- This panel closes one end of a control cabinet and carries its air service parts.
- Datum: centre of the end's outer face, at the sill's top. y runs across, z up.
- The roof above is 360 wide, with outer corners of radius 25, and its underside is at z = 935.5. The sill below stands out 20 beyond it. Both are sheet steel, and the panel is welded to them.
- On each side the next cover begins 189.75 behind the end face; a seam of about 1.5 is wanted.
- Outside: a filter-regulator of 0.45 kg on two M4 screws at y = ±44, z = 364; two M16 air fittings at y = -70, z = 302 and 245; an M20 cable gland at y = 80, z = 67.
- Inside: an air tank of 1.9 kg on two M6 studs at y = -80, z = 472 and 842.
- Hoses get pulled. Dust and splashes.
- Quantity: 150 a year.

One sheet can make the end and both returns, so there is no seam on the corners where splashes run. It is 1.5 mm DC01, laser-cut flat with all its holes, then folded twice to an inside radius of 23.5, which gives the 25 outside that the roof asks for. Each return stops 188.25 from the end face and leaves the 1.5 mm seam.

The parts on it weigh under 3 kg, so stiffness against a pulled hose matters more than strength, and the two folded returns give that.

A 1.5 mm sheet holds only two turns of an M4 thread. The regulator's holes are therefore 5.4 mm, for pressed-in nuts. The fittings pass through holes of 16.3 and 20.3 and are nutted from behind. The tank's studs are welded to the inner face, so they need no holes that could leak. Powder coat follows welding.

The part in FreeCAD (millimetres):

```python
"""End panel. The brief's datum lies at x = -297, y = 0, z = 133 here, and the cabinet's inside is toward +x."""

import FreeCAD as App
import Part
from FreeCAD import Vector

CLINCH_HOLE = 5.4
DECK_Z = 130
SHEET = 1.5
SILL_T = 3
ROOF_Z = 1070
CAB_BACK = -297
CAB_HALF = 180
CAB_CORNER = 25
SEAMS = (-108, 103)
SEAM_GAP = 1.5
CAB_Z, WALL_TOP = DECK_Z + SILL_T, ROOF_Z - SHEET
REGULATOR_Z = 497
REGULATOR_SCREWS = 44
AIR_PORTS = ((-70, 435), (-70, 378))
CONVEYOR_PORT = (80, 200)


def rounded_block(back, front, half, radius):
    """A block of the wall's height, with its two upright back edges rounded."""
    block = Part.makeBox(front - back, 2 * half, WALL_TOP - CAB_Z, Vector(back, -half, CAB_Z))
    corners = [
        e for e in block.Edges
        if abs(e.CenterOfMass.x - back) < 1e-3 and abs(abs(e.CenterOfMass.y) - half) < 1e-3
    ]
    return block.makeFillet(radius, corners)


def drill(shape, places, d, depth):
    return shape.cut([Part.makeCylinder(d / 2, depth, place, Vector(1, 0, 0)) for place in places])


INLET_HOLE = 16.3


def on_back(y, z):
    return Vector(CAB_BACK, y, z)


def regulator_screws():
    return [on_back(side * REGULATOR_SCREWS, REGULATOR_Z) for side in (-1, 1)]


def make_end_panel():
    x = SEAMS[0] - SEAM_GAP / 2
    outside = rounded_block(CAB_BACK, x, CAB_HALF, CAB_CORNER)
    inside = rounded_block(CAB_BACK + SHEET, x, CAB_HALF - SHEET, CAB_CORNER - SHEET)
    panel = outside.cut(inside)
    panel = drill(panel, regulator_screws(), CLINCH_HOLE, SHEET)
    panel = drill(panel, [on_back(*at) for at in AIR_PORTS], INLET_HOLE, SHEET)
    panel = drill(panel, [on_back(*CONVEYOR_PORT)], 20.3, SHEET)
    return panel.removeSplitter()


result = make_end_panel()
Part.show(result)
```
